Under each motor of a spraying drone sits a pod with electronics. Where the arm tube enters, a clamp cap covers the pod and leaves a gap that would let spray in.

Positions are measured inboard from the motor's axis, along the arm:
- The gap is 0.8 mm high, and 0.6 mm once the cap's screws are tight.
- The cap's apron is 48 mm wide and reaches from 80 mm inboard to the motor's foot.
- The foot is round, 104 mm across, and stands beside the apron.
- The tube is 40 mm across, lies in the plane of the gap and ends 57 mm inboard. Between its end and the motor is an open cable way.
- The nearest clamp screws are M4, 80 mm inboard and 26 mm to each side.

The seal must survive crop chemicals and rinsing, and be renewable whenever the cap comes off. 2,400 a year.

A loose flat gasket can be renewed each time the cap is opened. EPDM sheet 1 mm thick is squeezed by 20 % in the 0.8 mm gap and by 40 % when the screws are tight.

The shape is a U. Two strips, 4 mm wide, lie along the tube from 77 to 57 mm inboard, and a bridge past the tube's end roofs the cable way. The strips end short of the M4 screws, so they need no holes.

The edge towards the motor is an arc of 51.7 mm radius. The foot's radius is 52 mm, so it presses up to 0.3 mm into the rubber and closes that side too. The outer corners are rounded to 1 mm. Die cutting from sheet makes the whole shape in one stroke.

The part in CadQuery (millimetres):

```python
"""Pod gasket. Fills the clamp's split and roofs the cable way; its edge presses on the motor's foot."""

import cadquery as cq

TUBE_D = 40
POD_D = 104
NECK_END = -102
NECK_STOP = -57
EAR_SCREWS = (-93, -80)
APRON_W = 48
POD_GASKET_T = 1


def apron(start, radius, thickness):
    """From the neck's split face up to the motor's round foot."""
    return (
        cq.Workplane("XY", origin=(start, 0, 0))
        .box(-40 - start, APRON_W, thickness, centered=(False, True, False))
        .cut(cq.Workplane("XY").circle(radius).extrude(thickness))
        .edges("|Z")
        .fillet(1)
    )


neck = cq.Workplane("XY", origin=(NECK_END, 0, 0)).box(
    NECK_STOP - NECK_END, TUBE_D, POD_GASKET_T, centered=(False, True, False)
)

result = apron(EAR_SCREWS[1] + 3, POD_D / 2 - 0.3, POD_GASKET_T).cut(neck)
```
